Lower half of a toy robot's gearbox. A steered wheel turret turns beneath it. Origin: upright shaft's axis at this part's underside; x left, y back, z up.
- Upright shaft, 3 mm: needs a bearing up to z = 4.0. Its gear starts at 4.2.
- Turret: turns on the same axis, in a 6.6 mm socket open at the top, 4.3 deep. Its collar, 12 mm across, pushes up on the underside with up to 5.4 N. Side knocks must not reach the shaft.
- Two 2 mm steel pins, 14.5 long, stand from z = 1.2 at (-9.9, 9.9) and (0, 19.8). Gears run on them from z = 3.9 and 6.9.
- Motor: axis along x at y = 19.8, z = 13.7; front face at x = 13, 25 long, 15 across flats, end bosses 6 and 10 mm.
- The cover meets it at z = 13.7, screwed at (16.5, 3) and (-14, 24.5).
- Base posts, for 2.6 mm screws, at (±24.6, 0).
- 200,000 a year.

Shaft and turret both run directly on this part, so it is moulded in acetal, which slides well and holds its size.

A stub of 6.4 mm hangs 4 mm below the floor. The shaft runs inside it in a 3.15 mm hole, 8 mm long with the post above. The turret runs on its outside, so a knock on the wheels goes into the case and not into the shaft. The flat underside round the stub takes the collar's thrust, spread over about 70 mm².

The pins are pressed into 1.92 mm holes in posts, down to a floor 1.2 mm thick that sets their height. The posts end 0.1 mm under their gears.

Parting the box on the motor's axis lets the motor drop in. Half-round seats of 6.1 and 10.1 mm hold its end bosses, and two ribs come up under its flat. Walls are 1.6 mm. Two bosses rise 1 mm past the joint to locate the cover, and two 2.8 mm holes take the screws into the base.

CAD program (CadQuery, mm):

```python
"""Gear case, drawn where it sits in the toy: the brief's origin is at (0, -11, 23.4) here, and the axes point the same ways."""

import math
import cadquery as cq

LEFT, RIGHT = 1, -1
WALL = 1.6
DRAFT = math.tan(math.radians(1))  # draft of flat faces
RIB_DRAFT = math.tan(math.radians(0.6))  # draft of ribs, bosses and bores
SCREW = (2.6, 10)
PILOT = 0.8  # of the thread's diameter
BOSS_D = 5
SCREW_HOLE_D = 2.8
SPIGOT = 1  # each boss enters its well's socket this far, and locates the halves
HUB_D = 4.6
SHAFT_D = 2
JOURNAL_D = 3
GEAR_PLAY = 0.15
PRESS = 0.08
PRESSED_D = SHAFT_D - PRESS
TURRET_Y = -11
STUB_D, STUB_Z = 6.4, 19.4  # hangs from the gear case: the upright shaft runs in it, and the turret on it, both in silicone grease
MOTOR_MODULE, MODULE = 0.5, 0.7  # the spur stages have a contact ratio of 1.42, and 1.22 with all their play taken up
MOTOR_TEETH = 8
PINION_TEETH = 10
WHEEL_TEETH = 30
SHIFT = 0.3  # of the pinions; the wheels have as much less
CENTRES = MODULE * (PINION_TEETH + WHEEL_TEETH) / 2
GEAR_ANGLE = 135  # from +x: where the compound gear lies, seen from the upright shaft
GEAR_X, GEAR_Y = CENTRES * math.cos(math.radians(GEAR_ANGLE)), TURRET_Y + CENTRES * math.sin(math.radians(GEAR_ANGLE))
CROWN_Y = 2 * GEAR_Y - TURRET_Y
GEAR_PINS = [(GEAR_X, GEAR_Y), (0, CROWN_Y)]
CASE_Z, CASE_BACK, CASE_FOOT_X = 23.4, 21, 24.6
CASE = [(-11, -24.4, 8), (11, -24.4, 8), (30, -15.4, 4), (40, -2.9, 3), (40, CASE_BACK, 2), (-23.4, CASE_BACK, 5), (-23.4, -4.6, 2), (-30, -5.6, 4), (-30, -15.4, 4)]
CASE_SCREWS = [(16.5, -8), (-14, 13.5)]
CASE_FEET = [(hand * CASE_FOOT_X, TURRET_Y) for hand in (LEFT, RIGHT)]
OUTPUT_Z, GEAR_Z, CROWN_Z = 27.6, 27.3, 30.3  # undersides of the three gears
PINION_WIDTH = 3.3
CROWN_DISC = 1.2
CROWN_ROOT_Z = CROWN_Z + PINION_WIDTH - 0.5 + CROWN_DISC
PIN_Z = 24.6
MOTOR_X, MOTOR_Z = 13, CROWN_ROOT_Z + MOTOR_MODULE * (MOTOR_TEETH / 2 + SHIFT + 1.25)
MOTOR = (20, 15, 25)  # size 130: width, across the flats, length; bosses of 6 and 10, shaft of 2


def turned(points, x=0, y=0):
    """A body of revolution about the upright through (x, y), from (radius, height) points."""
    return cq.Workplane("XZ", origin=(x, y, 0)).polyline(points).close().revolve(360, (0, 0), (0, 1))


def outline(points, inset=0, level=0):
    """A wire through anticlockwise (u, v, corner radius) points, moved inward by inset."""
    corners = [cq.Vector(u, v, level) for u, v, _ in points]
    ways = [(b - a).normalized() for a, b in zip(corners, corners[1:] + corners[:1])]
    bends = []
    for k, corner in enumerate(corners):
        a, b = ways[k - 1], ways[k]
        turn, inward = math.atan2(a.cross(b).z, a.dot(b)), cq.Vector(0, 0, 1).cross(a + b).normalized()
        corner = corner + inward * (inset / math.cos(turn / 2))
        radius = max(points[k][2] - math.copysign(1, turn) * inset, 0.3)
        reach = radius * abs(math.tan(turn / 2))
        middle = corner + inward * math.copysign(radius / math.cos(turn / 2) - radius, turn)
        bends.append((corner - a * reach, middle, corner + b * reach))
    edges = []
    for bend, following in zip(bends, bends[1:] + bends[:1]):
        edges.append(cq.Edge.makeThreePointArc(*bend))
        edges.append(cq.Edge.makeLine(bend[2], following[0]))
    return cq.Wire.assembleEdges(edges)


def case_body(end, inset=0):
    """From the motor's axis, where case and cover part, down to end."""
    wires = [outline(CASE, inset, MOTOR_Z), outline(CASE, inset + DRAFT * (MOTOR_Z - end), end)]
    return cq.Workplane(obj=cq.Solid.makeLoft(wires, True))


def rib(width, length, x, y, start, end):
    """An upright rib from start up to end, where it has its nominal size."""
    spread = 2 * RIB_DRAFT * (end - start)
    return (
        cq.Workplane("XY", origin=(x, y, start))
        .rect(width + spread, length + spread)
        .workplane(offset=end - start)
        .rect(width, length)
        .loft(ruled=True)
    )


def boss(x, y, start, end):
    """A cored screw boss that stands on start and opens at end."""
    pilot, taper = PILOT * SCREW[0] / 2, RIB_DRAFT * (end - start)
    return turned([(pilot + 0.3, end), (BOSS_D / 2, end), (BOSS_D / 2 + taper, start), (pilot - taper, start), (pilot, end - 0.4)], x, y)


def post(x, y, start, end, diameter=HUB_D):
    taper = RIB_DRAFT * (end - start)
    return turned([(0, start), (diameter / 2 + taper, start), (diameter / 2, end), (0, end)], x, y)


def shaft_hole(diameter, start, end, x, y):
    """A bore with a lead-in at both mouths."""
    r = diameter / 2
    return turned([(0, start), (r + 0.15, start), (r, start + 0.3), (r, end - 0.3), (r + 0.15, end), (0, end)], x, y)


def motor_seat(diameter, start, end):
    return cq.Workplane("YZ", origin=(MOTOR_X + start, CROWN_Y, MOTOR_Z)).circle(diameter / 2).extrude(end - start)


floor, stub = CASE_Z + WALL, STUB_D / 2
case = case_body(CASE_Z).cut(case_body(floor, WALL))

case = case.union(post(0, TURRET_Y, floor, OUTPUT_Z - 0.2, STUB_D))
for (x, y), z in zip(GEAR_PINS, (GEAR_Z, CROWN_Z)):
    case = case.union(post(x, y, floor, z - 0.1))
# the wall that takes the motor's front boss
case = case.union(rib(1.2, MOTOR[0] + 1.6, MOTOR_X - 0.8, CROWN_Y + 0.4, floor, MOTOR_Z))
case = case.union(turned([(0, STUB_Z), (stub - 0.34, STUB_Z), (stub - 0.04, STUB_Z + 0.3), (stub, CASE_Z), (0, CASE_Z)], 0, TURRET_Y))
for x in (5, 20):  # under the motor's flat
    case = case.union(rib(1.2, 11, MOTOR_X + x, CROWN_Y, floor, MOTOR_Z - MOTOR[1] / 2 - 0.15))
for x, y in CASE_SCREWS:
    case = case.union(boss(x, y, floor, MOTOR_Z + SPIGOT))

case = case.cut(motor_seat(6.1, -2, 0)).cut(motor_seat(10.1, MOTOR[2] - 1, MOTOR[2] + 3))
case = case.cut(shaft_hole(JOURNAL_D + GEAR_PLAY, STUB_Z, OUTPUT_Z - 0.2, 0, TURRET_Y))
for (x, y), z in zip(GEAR_PINS, (GEAR_Z, CROWN_Z)):  # the pins are pressed to the floors of these holes
    case = case.cut(turned([(0, PIN_Z), (PRESSED_D / 2, PIN_Z), (PRESSED_D / 2, z - 0.4), (PRESSED_D / 2 + 0.2, z), (0, z)], x, y))
case = case.cut(cq.Workplane("XY", origin=(0, 0, CASE_Z)).pushPoints(CASE_FEET).circle(SCREW_HOLE_D / 2).extrude(WALL))

result = case
```
